- This panel dresses the right side of a rover's hull between the nose and the side pod, and closes the gap up to the overhanging top shell.
- Datum: x back from the front axle, y out from the centre plane, z above ground.
- Hull wall: upright at y = 164.5 above z = 365. Below that it slopes in to y = 140 at z = 344.
- The wall has two 3.4 mm holes at x = 135 and 225, z = 385, reached from inside.
- The nose ends at x = 100.
- Top shell's outer rim: y = 209, z = 432 at x = 95; y = 251, z = 457 at x = 386. Its wall is 2.5 mm; stay clear of it.
- The pod's front edge runs through (x, z) = (274, 345), (336, 365), (459, 404), (495, 424) and (518, 456).
- It carries only itself. −40 to +60 °C. Two a year.

With no load to carry, the panel can be thin: 1 mm 5052 sheet, laser cut and folded twice.

The middle strip lies flat on the hull wall. At the lower fold the sheet turns in to follow the sloping wall. At z = 404 it turns out by 59.5° from upright, and this upper facet reaches up to the shell's rim. Its top edge follows the rim, 2 to 4 mm clear of the shell's inner side, so the two do not rub.

The rear edge is cut as a slanting line that stays in front of the pod all the way up. Small steps in that edge fall at the folds.

Two 3 mm holes take clinched studs that pass through the wall's holes, so no screw head shows outside. Fourteen forward-pointing chevrons are cut in the same laser pass; their corners are rounded 0.5 mm. The one on the middle strip with its tip at x = 328 is 26 x 14 mm, the size of the first in its row, which leaves 2.5 mm of sheet behind it. If it went on growing like the two ahead of it, to 34 x 22 mm, it would run out through the rear edge by over 3 mm and leave a sharp sliver there.

The model, in CadQuery:

```python
"""Right flank.

x is the brief's x. y runs up from the studs' height, z = 385 in the brief.
z runs inward from the middle strip's outer face, 165.5 from the centre plane.
"""

from math import atan2, cos, degrees, radians, sin, tan
import cadquery as cq

TUB_Y = 164.5
SHELL_WALL = 2.5
HOOD = [  # x, crown height, then y and z of the hump's edge, the shoulder line and the outer edge
    (-72, 405, 28, 404.5, 43, 404, 56, 403), (-33, 423, 60, 422, 82, 420, 118, 414), (31, 451, 104, 449, 126, 443, 176, 423.5),
    (95, 475, 138, 473, 153, 466, 209, 432.5), (181, 501, 165, 499, 177, 481, 228, 442.5), (247, 519, 175, 517.5, 186, 487, 237, 448.5),
    (307, 531, 178, 530, 187, 490, 244, 453), (386, 532, 178, 531, 187, 490, 251, 457.5), (522, 532, 178, 531, 187, 490, 258, 462),
    (719, 532, 178, 531, 187, 490, 260, 466), (935, 532, 178, 531, 187, 490, 260, 469.5), (1044, 532, 178, 531, 187, 490, 260, 471)]
BELLY_Z, BELLY_Y, CHINE_Z, CREASE_Z = 344, 140, 365, 404
TUB_X, BEND_K = (100, 795), 0.38
FLANK_T, FLARE = 1, 59.5  # the flank's upper facet leans out by FLARE degrees
FLANK_EDGE = [(345.5, 262), (CHINE_Z, 322), (CREASE_Z, 442), (424, 490), (456, 513)]  # height and x of its rear edge
CHEVRONS = {357: [(236, 21, 3.2), (260, 24, 4)], 386: [(262, 26, 7), (294, 30, 9.5), (328, 26, 7)], 394: [(367, 24, 4)],  # height: tip, length, half height
            413: [(362, 20, 4), (387, 22, 5), (413, 25, 5.5), (439.5, 10, 3.2)], 433: [(408, 19, 3.6), (431, 20, 4.2), (455, 22, 5), (479, 12, 3.5)]}
CHEVRON = [(0, 0), (0.4, 0.3), (0.62, 0.9), (1, 1), (0.86, 0.42), (0.62, 0)]
FLANK_STUDS = [(x, 385) for x in (135, 225)]


def bearing_of(a, b):
    return degrees(atan2(b[1] - a[1], b[0] - a[0]))


def faired(rows, x):
    """A table's row at x, on smooth curves that never overshoot."""
    steps = [b[0] - a[0] for a, b in zip(rows, rows[1:])]
    rates = [[(v - u) / h for u, v in zip(a, b)] for a, b, h in zip(rows, rows[1:], steps)]
    slopes = [rates[0], *([2 * p * q / (p + q) if p * q > 0 else 0 for p, q in zip(a, b)] for a, b in zip(rates, rates[1:])), rates[-1]]
    k = min(max(sum(r[0] <= x for r in rows), 1), len(steps)) - 1
    t, h = (x - rows[k][0]) / steps[k], steps[k]
    return [(1 + 2 * t) * (1 - t) ** 2 * a + t * (1 - t) ** 2 * h * p + t * t * (3 - 2 * t) * b + t * t * (t - 1) * h * q
            for a, b, p, q in zip(rows[k], rows[k + 1], slopes[k], slopes[k + 1])]


def allowance(angle, t):
    return radians(abs(angle)) * (t + BEND_K * t)


def strip(flat, y0, y1):
    """The part of the blank between two heights."""
    y0, y1 = sorted((y0, y1))
    return flat.intersect(cq.Workplane("XY", origin=(0, y0, -FLANK_T)).box(1000, y1 - y0, 3 * FLANK_T, centered=False))


def folded(flat, t, bends):
    """Sheet from its blank. bends: (y, angle, x of the rear edge), parallel to x, inner radius t; the strip at y = 0 stays flat."""
    nears, sides = [], []
    for y, angle, rear in bends:
        way = 1 if y > 0 else -1
        near, far = y - way * allowance(angle, t) / 2, y + way * allowance(angle, t) / 2
        hinge = 2 * t if angle > 0 else -t
        nears.append(near)
        sides.append(
            cq.Workplane("XZ", origin=(TUB_X[0], near, 0))
            .rect(rear - TUB_X[0], t, centered=False)
            .revolve(abs(angle), (0, hinge), (-1, hinge))
        )
        sides.append(
            strip(flat, far, way * 500)
            .translate((0, near - far, 0))
            .rotate((0, near, hinge), (-1, near, hinge), abs(angle))
        )
    sheet = strip(flat, *nears)
    for side in sides:
        sheet = sheet.union(side)
    return sheet


CHINE_ANGLE = bearing_of((BELLY_Y, BELLY_Z), (TUB_Y, CHINE_Z))


def setback(angle, t):
    return 2 * t * tan(radians(abs(angle) / 2))


FLANK_ZERO = FLANK_STUDS[0][1]
FLANK_CHINE = CHINE_Z - 0.8
FLANK_BENDS = [(CREASE_Z - FLANK_ZERO - setback(FLARE, FLANK_T) / 2 + allowance(FLARE, FLANK_T) / 2, -FLARE, dict(FLANK_EDGE)[CREASE_Z]),
               (FLANK_CHINE - FLANK_ZERO + setback(90 - CHINE_ANGLE, FLANK_T) - allowance(90 - CHINE_ANGLE, FLANK_T) / 2, 90 - CHINE_ANGLE,
                dict(FLANK_EDGE)[CHINE_Z])]


def unrolled(z):
    """Where a height of the flank lies in its blank."""
    if z > CREASE_Z:
        return FLANK_BENDS[0][0] + (z - CREASE_Z) / cos(radians(FLARE))
    return FLANK_BENDS[1][0] + (z - FLANK_CHINE) / sin(radians(CHINE_ANGLE)) if z < FLANK_CHINE else z - FLANK_ZERO


def flank_blank():
    rear = []
    for z, x in FLANK_EDGE:
        rear += [(x, unrolled(z) + step) for step in ((-4.5, 3.5) if z in (CHINE_Z, CREASE_Z) else (0,))]
    top = [(x, unrolled(faired(HOOD, x)[7] - SHELL_WALL - 2)) for x in (386, 307, 247, 181, 135, TUB_X[0])]
    tips = CHEVRON + [(u, -v) for u, v in CHEVRON[-2::-1]]
    chevrons = [
        cq.Sketch().polygon([(x + u * length, unrolled(z + v * half)) for u, v in tips]).vertices().fillet(0.5)
        for z, row in CHEVRONS.items()
        for x, length, half in row
    ]
    return (
        cq.Workplane("XY")
        .polyline([(TUB_X[0], rear[0][1]), *rear, *top])
        .close()
        .pushPoints([(x, 0) for x, _ in FLANK_STUDS])
        .circle(1.5)
        .extrude(FLANK_T)
        .cut(cq.Workplane("XY").placeSketch(*chevrons).extrude(FLANK_T))
    )


result = folded(flank_blank(), FLANK_T, FLANK_BENDS)
```
